We want the inflatable side of a soft robot digit that will be cut in front of an audience, healed and blown up again. 25 a year, all alike, with one mould at most.

The digit's gripping side is a separate strip of stiff healing rubber, 2.5 mm thick, which bonds at 90 °C to softer grades of the same family. Measure depth from the strip's outer face and length from the socket's mouth.

The root sits in a socket 20 long, 16 wide and 15 deep, closed by a flat cover. The socket has ridges 6.2 mm long and 1.6 mm high, centred 14 mm down the left flank and 11 mm down the right, seen from the strip with the tip up. Air comes through a brass stem with 3.2 mm barbs, which enters the root's end 7 mm, on the centreline at 8 mm depth.

The free length is about 80 mm. At 110 kPa it must curl at least 90° toward the strip; a new digit must survive 180 kPa.

A smooth chamber this size would have to stretch its whole top wall and would bend only about half as far as needed at 110 kPa. So the body has eight ribs at 10 mm pitch, with grooves 2 mm wide and 9.5 mm deep. Their 1.5 mm facing walls bulge and push the ribs apart. The flanks are 2 mm, which also gives the strip a 2 mm seam: 0.11 × 12 / 4 = 0.33 MPa at working pressure.

It is cast in healing rubber of about 55 Shore A. All chambers, and the 12 x 1.5 mm passage that links them, open toward the strip, so one comb-shaped core forms them and pulls straight out.

The root stays solid except for a narrow air channel, and is cast round the stem's barbs, where the rubber hardly stretches. Notches of 6 x 1.5 mm take the socket's ridges with 0.1 mm of squeeze. A pad of 4 x 2 mm, 0.5 mm high, gives the cover something to squeeze. Curl and proof pressure remain to be tested.

The part in FreeCAD (millimetres):

```python
"""Finger body. Cast round the barbs of its stem, so that the inlet is bonded and stands under no stretch"""

import FreeCAD as App
import Part
from FreeCAD import Vector

RIBS = 8
PITCH = 10
DIGIT_L = RIBS * PITCH
DIGIT_W = 16
DIGIT_D = 15
STRIP_T = 2.5
GROOVE_W = 2
GROOVE_FLOOR = 5.5
RIB_R = 2.8
RIB_EDGE = 1.6
FACING_WALL = 1.5  # of the grooves, sides and floor
CROWN_WALL, TIP_WALL = 1.5, 2
FLANK_WALL = 2  # also the width of the seam
CHANNEL_W, CHANNEL_H = 4, 2  # from the inlet to the first chamber
ROOT_L = 20
SQUEEZE, PAD_AT, PAD_L, PAD_W = 0.5, -13, 2, 4  # pad on the root that the cover presses
NOTCHES = {-1: -14, 1: -11}  # side: place; staggered, so that the socket's ridges take a digit one way round only
NOTCH_W, NOTCH_DEEP = 6, 1.5
INLET_DEPTH = 8
PLENUM_L, PLENUM_DEPTH = 3, 10.5  # the stem opens into it
TUBE_BORE = 2.5
BARB_D, BARB_TIP, BARB_L, BARB_BORE = 3.2, 2.4, 7, 1.8
STEM_FLANGE, STEM_FLANGE_T = 6, 1.5
STEM_IN_ROOT = Vector(-INLET_DEPTH, 0, -ROOT_L)


def edges_at(shape, x, y, z_min, z_max):
    """The edges with their middle at x and y, and between the two heights."""
    return [e for e in shape.Edges
            if abs(e.CenterOfMass.x - x) < 0.01 and abs(e.CenterOfMass.y - y) < 0.01 and z_min < e.CenterOfMass.z < z_max]


def groove(rib, wall=0.0):
    """The groove below a rib, right across the digit, or with a wall of that thickness round it."""
    r = GROOVE_W / 2 + wall
    back, middle = -DIGIT_D - 1, -GROOVE_FLOOR - GROOVE_W / 2
    y, z = -DIGIT_W / 2 - 1, rib * PITCH
    low, high = Vector(middle, y, z - r), Vector(middle, y, z + r)
    floor = Part.Arc(low, Vector(middle + r, y, z), high).toShape()
    sides = Part.makePolygon([high, Vector(back, y, z + r), Vector(back, y, z - r), low])
    return Part.Face(Part.Wire([floor] + sides.Edges)).extrude(Vector(0, DIGIT_W + 2, 0))


def air_room():
    """A chamber in each rib, all linked under the grooves, and the way to them from the stem; open toward the strip"""
    first, inlet = GROOVE_W / 2 + FACING_WALL, BARB_L - ROOT_L
    crown, flank = -DIGIT_D + CROWN_WALL, DIGIT_W / 2 - FLANK_WALL
    chambers = Part.makeBox(-STRIP_T - crown, 2 * flank, DIGIT_L - TIP_WALL - first, Vector(crown, -flank, first))
    for rib in range(1, RIBS):
        chambers = chambers.cut(groove(rib, FACING_WALL))
    chambers = chambers.makeFillet(RIB_R - FACING_WALL, edges_at(chambers, crown, 0, 0, DIGIT_L))

    channel = Part.makeBox(CHANNEL_H, CHANNEL_W, first - inlet, Vector(-STRIP_T - CHANNEL_H, -CHANNEL_W / 2, inlet))
    plenum = Part.makeBox(PLENUM_DEPTH - STRIP_T, CHANNEL_W, PLENUM_L, Vector(-PLENUM_DEPTH, -CHANNEL_W / 2, inlet))
    channel = channel.fuse(plenum).removeSplitter().cut(groove(0, FACING_WALL))
    return chambers.fuse(channel).removeSplitter()


def ribbed_skin():
    """The outside of a digit's stretching side: eight ribs on a thick root."""
    skin = Part.makeBox(DIGIT_D - STRIP_T, DIGIT_W, ROOT_L + DIGIT_L, Vector(-DIGIT_D, -DIGIT_W / 2, -ROOT_L))
    for rib in range(RIBS):
        skin = skin.cut(groove(rib))
    skin = skin.makeFillet(RIB_R, edges_at(skin, -DIGIT_D, 0, -ROOT_L + 1, DIGIT_L + 1))
    root_edges = [e for side in (-1, 1) for e in edges_at(skin, -DIGIT_D, side * DIGIT_W / 2, -ROOT_L, 0)]
    skin = skin.makeFillet(RIB_EDGE, root_edges)  # runs on over all ribs
    pad = Part.makeBox(2 * SQUEEZE, PAD_W, PAD_L, Vector(-DIGIT_D - SQUEEZE, -PAD_W / 2, PAD_AT - PAD_L / 2))
    skin = skin.fuse(pad).removeSplitter()
    for side, at in NOTCHES.items():
        corner = Vector(-DIGIT_D - 1, side * DIGIT_W / 2 - NOTCH_DEEP, at - NOTCH_W / 2)
        skin = skin.cut(Part.makeBox(DIGIT_D + 1, 2 * NOTCH_DEEP, NOTCH_W, corner))
    return skin


def barb_profile(z, way, bore):
    """Two barbs from z outward, as (radius, z) corners."""
    step = way * BARB_L / 3
    return [(TUBE_BORE / 2, z), (TUBE_BORE / 2, z + step), (BARB_D / 2, z + step), (TUBE_BORE / 2, z + 2 * step), (BARB_D / 2, z + 2 * step),
            (BARB_TIP / 2, z + 3 * step), (bore / 2, z + 3 * step)]


def make_stem(bore=BARB_BORE):
    """Barbed connector for 4 x 2.5 tube; the flange lies against the root at z = 0."""
    corners = [*barb_profile(-STEM_FLANGE_T, -1, bore)[::-1], (STEM_FLANGE / 2, -STEM_FLANGE_T), (STEM_FLANGE / 2, 0),
               *barb_profile(0, 1, bore)]
    points = [Vector(r, 0, z) for r, z in corners]
    profile = Part.Face(Part.makePolygon(points + points[:1]))
    return profile.revolve(Vector(0, 0, 0), Vector(0, 0, 1), 360)


body = ribbed_skin()
body = body.cut(air_room())
body = body.cut(make_stem(bore=0).translated(STEM_IN_ROOT))

result = body.removeSplitter()
Part.show(result)
```
